The kicker of our soccer robot hangs on two upright levers and swings forward by 17 degrees. Each robot has two, so twelve a year.

Take the pivot as datum. The lever turns on an 8 mm shoulder screw, in two plastic bushes pressed in from either side: 10 mm outside, 9 long, with flanges 0.5 thick. The fork around it is 22 mm wide inside, and its roof is 13 above the pivot. A 20 mm square tube is welded to the rear face, centred 8 below the pivot; the air cylinder pushes on it. In front, a 20 mm square arm butts on, centred 127 below. A joining plate on the outer face has M3 screws 4.5 to each side of the centre line, at 111 and 130 below.

Stopping a missed kick averages up to 86 N m at the rear tube's joint, with higher peaks.

The blow at the welded joint chooses the material. Square tube of 20 × 20 × 3 has a section modulus of 1013 mm³, so 86 N m gives 85 MPa on average. Mild steel yields at 235 and keeps that beside a weld; aluminium softened by welding would have nothing left for the peaks.

The lever is a sawn length of cold-drawn tube with square corners, so the neighbours meet flat faces. At 20 mm plus two bush flanges it fills 21 of the fork's 22 mm. The rear tube is as wide as the lever, and its side seams lie inside the fork too, where a bead more than 0.5 proud could rub. They are bevelled before welding and dressed flush after it.

The top ends 9 above the pivot. At full swing its corner rises to 11.5, under the roof at 13; with 11 above the pivot it would reach 13.4 and strike. The foot ends 137 below, level with the arm's underside.

The 10 mm bush seats are reamed in line after welding, which would pull them out of line. Four M3 threads in the 3 mm outer wall take the joining plate.

The model, in CadQuery:

```python
"""Lever."""

import cadquery as cq

SIDES = (-1, 1)
LEAD_IN = 0.5
PIVOT_Z = 201
TUBE = 20
TUBE_WALL = 3
LEVER_HEAD = 9
BUSH_D = 10
ARM_Z = 74
LEVER_SCREW_X = 4.5
LEVER_SCREW_ZS = (71, 90)


def reamed_hole(d, half):
    """Along Y through a piece that reaches half to each side, with a lead-in at both mouths."""
    r = d / 2
    return (
        cq.Workplane("XY")
        .polyline([(0, -half), (r + LEAD_IN, -half), (r, LEAD_IN - half), (r, half - LEAD_IN), (r + LEAD_IN, half), (0, half)])
        .close()
        .revolve(360, (0, 0), (0, 1))
    )


def make_lever():
    """The origin is on the pivot, and +Y is outward."""
    foot = ARM_Z - TUBE / 2 - PIVOT_Z
    inside = TUBE - 2 * TUBE_WALL
    screw_holes = (
        cq.Workplane("XZ", origin=(0, TUBE / 2, 0))
        .pushPoints([(a * LEVER_SCREW_X, z - PIVOT_Z) for a in SIDES for z in LEVER_SCREW_ZS])
        .circle(3 / 2)
        .extrude(TUBE_WALL)
    )
    return (
        cq.Workplane("XY", origin=(0, 0, foot))
        .rect(TUBE, TUBE)
        .rect(inside, inside)
        .extrude(LEVER_HEAD - foot)
        .cut(reamed_hole(BUSH_D, TUBE / 2))
        .cut(screw_holes)
    )


result = make_lever()
```
